Nine coils of a motor are to be joined in star by one board behind the stator. This task covers its outline and drilling. Datum: the motor axis; angles anticlockwise from the horizontal, seen from the shaft's output end, with a tooth at 90° and every 40° from there.

- Coil ends: 1.14 mm wire, at 38 and 47 mm radius on each tooth.
- Supports: a 1.6 mm post, 2.8 mm tall, at 53 mm radius on each tooth.
- Plug header: three 1.5 mm pins at 150°, at 38.8, 45 and 51.2 mm radius.
- A 54 mm brake hub on the shaft must pass through the middle.
- The housing's bore is 120 mm; 2.3 mm leads run between it and the board.
- 13.5 A in each phase, 44 A for seconds.
- 12,000 a year.

Eighteen wire ends and three pins lie on known circles, so a ring of FR4, drilled and routed like any circuit board, reaches them all without loose links.

The outside is 111 mm. That leaves 4.5 mm to the housing all round, room for a 2.3 mm lead, and still 1.5 mm of board outside the post holes. The bore is 68 mm, which clears the brake hub by 7 mm a side and keeps over 3 mm of board inside the first coil holes. The ring between them is 21.5 mm wide and carries the copper.

At 2 mm thick, the board leaves 0.8 mm of each post standing through. Coil holes are 1.5 mm and pin holes 1.8, about 0.3 mm over what they take, so that all the wires can be threaded together and solder can rise. The post holes are 2 mm, as the posts only locate.

The model, in CadQuery:

```python
"""Connection board. z = 0 is the face that carries the plug header; +z points to the stator and the shaft's output end."""

import math
import cadquery as cq

TEETH = 9
SLOT_BOTTOM = 52
CHEEK_T = 2
POST_HOLE = 2
POST_AT = SLOT_BOTTOM + CHEEK_T / 2
COIL_ENDS = (38, 47)  # radii of each coil's start and finish
BOARD_D, BOARD_BORE, BOARD_T, COIL_HOLE, TERMINAL_HOLE = 111, 68, 2, 1.5, 1.8
TOOTH_ANGLES = [90 + k * 360 / TEETH for k in range(TEETH)]
SLOT_ANGLES = [angle + 180 / TEETH for angle in TOOTH_ANGLES]
HEADER_ANGLE, HEADER_AT, TERMINAL_PITCH = SLOT_ANGLES[1], 45, 6.2  # the plug header is open toward the top of the motor, where the leads leave the housing; its pins stand over a slot between two teeth, where the end turns fall away


def polar(radius, angle):
    return radius * math.cos(math.radians(angle)), radius * math.sin(math.radians(angle))


TERMINAL_LANES = [k * TERMINAL_PITCH for k in (-1, 0, 1)]
TERMINALS = [polar(HEADER_AT + lane, HEADER_ANGLE) for lane in TERMINAL_LANES]

board = (
    cq.Workplane("XY")
    .circle(BOARD_D / 2)
    .circle(BOARD_BORE / 2)
    .pushPoints([polar(r, a) for a in TOOTH_ANGLES for r in COIL_ENDS])
    .circle(COIL_HOLE / 2)
    .pushPoints(TERMINALS)
    .circle(TERMINAL_HOLE / 2)
    .pushPoints([polar(POST_AT, a) for a in TOOTH_ANGLES])
    .circle(POST_HOLE / 2)
    .extrude(BOARD_T)
)

result = board
```
